On each side of our robot, a track sprocket and a road wheel share one hub. This part holds them apart. Measured along the axle from the middle of the track, the sprocket's outer face is at 6 mm and the wheel's mating face at 33 mm.

The hub's spigot, 75.92 mm in diameter, runs through and centres the wheel itself. Six M6 screws on a 95 mm circle pass from the wheel through to the hub, each clamping with about 6 kN. The wheel's solid land ends at 115 mm diameter, with openings beyond. Mud and water get everywhere. We build 120 of these a year.

The length is fixed at 27 mm, and the part works only in compression, so a plain ring does it. I turn it from 6061 tube, which wastes little metal, and face both ends so that the wheel runs true. Then it is drilled and anodised.

The outside is 114 mm, just within the wheel's land. The bore is 76.2 mm, 0.28 mm over the spigot: the wheel centres on the spigot, and a second close fit would only make assembly harder. Six 6.6 mm holes sit nearly mid-wall, with about 6 mm of metal on either side.

The screws' 36 kN spreads over some 5,000 mm² at the chamfered ends, about 7 MPa, so the ring won't settle and let them loosen. Both ends are chamfered, 1 mm outside and 0.5 mm in the bore.

The model, in build123d:

```python
"""Hub spacer. z runs along the axle toward the wheel, from the sprocket's outer face, 6 mm from the middle of the track."""

from math import cos, radians, sin
from build123d import *

CLEAR = {3: 3.4, 4: 4.5, 5: 5.5, 6: 6.6, 8: 9, 12: 12.5, 16: 18}
RIM_IN = 27
WEB = (6, 18)
SPOKES = 6
HUB_CIRCLE = 95
HUB_SPIGOT = 76
SPROCKET_T = 12


def ring(diameter, count, start=0):
    return [(diameter / 2 * cos(radians(start + 360 * i / count)), diameter / 2 * sin(radians(start + 360 * i / count))) for i in range(count)]


def outline(points):
    """A sketch through corners (x, y), (x, y, radius) or (x, y, 0, chamfer)."""
    area = sum(a[0] * b[1] - b[0] * a[1] for a, b in zip(points, [*points[1:], points[0]]))
    with BuildSketch() as shape:
        Polygon(*[p[:2] for p in (points if area > 0 else points[::-1])], align=None)
        for x, y, *size in points:
            if size:
                corner = shape.vertices().sort_by_distance((x, y, 0))[0]
                fillet(corner, size[0]) if size[0] else chamfer(corner, size[1])
    return shape.sketch


def discs(diameter, points=((0, 0),)):
    with BuildSketch() as shape:
        with Locations(*points):
            Circle(diameter / 2)
    return shape.sketch


def pad(sketch, start, end, plane=Plane.XY, mode=Mode.ADD):
    extrude(plane.offset(start) * sketch, amount=end - start, dir=plane.z_dir, mode=mode)


def pocket(sketch, start, end, plane=Plane.XY):
    pad(sketch, start, end, plane, Mode.SUBTRACT)


def turned(profile):
    """Revolves a half section (radius, z) about z."""
    revolve(Plane.XZ * outline(profile), Axis.Z)


length, bore = RIM_IN + WEB[0] - SPROCKET_T / 2, HUB_SPIGOT / 2 + 0.1
with BuildPart() as spacer:
    turned([(bore, 0, 0, 0.5), (57, 0, 0, 1), (57, length, 0, 1), (bore, length, 0, 0.5)])
    pocket(discs(CLEAR[6], ring(HUB_CIRCLE, SPOKES)), 0, length)

result = spacer.part
```
